- Covers a hoist's spinning brake disc and coupling on an open trolley deck, against rain and hands.
- Datum: the disc's centre, on a level shaft.
- Inside: a 630 mm disc at 743 rpm and two brakes, together 1,150 mm across and reaching 460 mm above the shaft.
- Support: a stool centred on the disc, 320 mm long. Its upright side faces are 1,260 mm apart, and its top is 360 mm below the shaft.
- Along the shaft there is room from −420 mm (gearbox) to +500 mm (motor). Separate plates close both ends.
- Two 14 mm brake cables come in from one side: one at the centre, one 250 mm toward the motor and 300 mm below the shaft. On the trolley's other hoist motor, they come in on the opposite side.
- It comes off upward for brake service.
- 60 a year.

A plain U turned upside down lifts straight off the brakes once their cables are drawn out, so the hood is one piece of 3 mm S235 sheet with two folds of 12 mm inside radius. It weighs 70 kg, and about 130 kg with end plates of the same sheet, too much to lift off by hand. So two lifting eyes of 10 mm S235 plate are welded on top, each good for 130 kg, with a 30 mm hole for a shackle. They stand in the middle of its width, one flush with each end, where the end plate stiffens the thin sheet.

Its sides are 1,260 mm apart inside and slide down over the stool's side faces. That leaves 55 mm beside the brakes, and the top is 40 mm above them. The sides reach 580 mm below the shaft, far enough to overlap the stool. Two 11 mm holes a side, 530 mm below the shaft, take M10 bolts that can be reached from outside.

The hood alone doesn't keep hands out from below. The deck is 815 mm below the shaft, so beside the stool a gap of 235 mm is left under the sides, and the disc is some 600 mm from their edge, within an arm's reach. Sides down to the deck would strike the gearbox's feet, which reach under the hood and stand 65 mm high. So the stool's designer is asked for a 5 mm plate on each end of the stool, flush with its top and 1,250 mm wide: 210 mm long toward the gearbox and 310 mm toward the motor, with the gaps at the stool's rounded corners filled in. That leaves 5 mm beside the hood's sides and 10 mm before its end plates. The plate toward the motor can be welded on. The one toward the gearbox must be bolted on, because it lies over the gearbox's feet, and the gearbox goes in and out from above. The hoist must not run without both plates.

The hood is 860 mm long, from −380 to +480 mm, which leaves room for the end plates before gearbox and motor.

The 22 mm cable holes go through both sides. One hood then fits either motor, at the price of two spare holes on the side without cables. Bare 3 mm edges would chafe the cables, and an open pair would let rain in, so all four holes get rubber grommets: with a 14 mm bore for the cables, and blind on the other side.

The part in build123d (millimetres):

```python
"""Brake hood. Y is up, and Z runs along the shaft toward the motor.

The origin is at shaft height in the middle of the hood's length, 50 mm from the disc's centre toward the motor.
"""

from build123d import *

def both_sides(half):
    """A symmetric outline from either half, given in order."""
    return [*half, *((-x, *rest) for x, *rest in reversed(half))]


def row(count, pitch, middle=0):
    return [middle + (k - (count - 1) / 2) * pitch for k in range(count)]


FOLD = 4  # inside radius of a fold, in thicknesses
CLEAR = {10: 11, 12: 13.5, 16: 17.5, 20: 22, 24: 26, 30: 33}  # clearance holes
VENT = 22  # cable holes, each with a rubber grommet
BRAKE_STOOL = (1260, 320)
HOOD_X, HOOD_Z = (-380, 480), (-580, 500)  # a hood over each brake disc and coupling, from the disc's middle
HOOD_BOLTS, HOOD_DUCTS = [(x, -530) for x in row(2, 200)], [(0, 0), (250, -300)]
HOOD_LINE = both_sides([(BRAKE_STOOL[0] / 2, z) for z in HOOD_Z])
SHEET = 3
LIFTING_EYE, EYE_HOLE = (80, 60, 10), 30  # length, height and thickness; welded on top, flush with each end
Z = Vector(0, 0, 1)


def outline(points, plane=Plane.XY):
    """A sketch through corners (x, y) or (x, y, radius)."""
    with BuildSketch(plane) as sketch:
        with BuildLine():
            Polyline(*[tuple(p[:2]) for p in points], close=True)
        make_face()
        for x, y, radius in (p for p in points if len(p) == 3):
            fillet(sketch.vertices().sort_by_distance((x, y, 0))[0], radius)
    return sketch.sketch


def blank(points, thick, plane=Plane.XY, mode=Mode.ADD):
    extrude(outline(points, plane), amount=thick / 2, both=True, mode=mode)


def holes(diameter, points, plane=Plane.XY, depth=2000):
    with Locations(*[plane.location * Pos(x, y) for x, y in points]):
        Cylinder(diameter / 2, 2 * depth, mode=Mode.SUBTRACT)


def fold_faces(line, thick):
    """Both faces of a folded plate, whose metal lies to the right of the line."""
    ways = [(Vector(b) - Vector(a)).normalized() for a, b in zip(line, line[1:])]
    near, far = [], []
    for point, before, after in zip(line, ways[:1] + ways, ways + ways[-1:]):
        other = Vector(point) + (before + after).cross(Z) * thick / (1 + before.dot(after))
        turn = before.cross(after).Z
        inside, outside = ((FOLD * thick,), ((FOLD + 1) * thick,)) if abs(turn) > 1e-6 else ((), ())
        near.append((*point, *(inside if turn > 0 else outside)))
        far.append((other.X, other.Y, *(outside if turn > 0 else inside)))
    return near, far


def folded(line, thick, width):
    near, far = fold_faces(line, thick)
    blank(far + near[::-1], width)


with BuildPart() as hood:
    folded(HOOD_LINE, SHEET, HOOD_X[1] - HOOD_X[0])
    for diameter, points in ((CLEAR[10], HOOD_BOLTS), (VENT, HOOD_DUCTS)):
        holes(diameter, [(z, x - sum(HOOD_X) / 2) for x, z in points], Plane.YZ)
    length, height, thick = LIFTING_EYE
    top = HOOD_Z[1] + SHEET
    for middle in row(2, HOOD_X[1] - HOOD_X[0] - length):
        start, end = middle - length / 2, middle + length / 2
        blank([(top, start), (top + height, start, 30), (top + height, end, 30), (top, end)], thick, Plane.YZ)
        holes(EYE_HOLE, [(top + height / 2, middle)], Plane.YZ)

result = hood.part
```
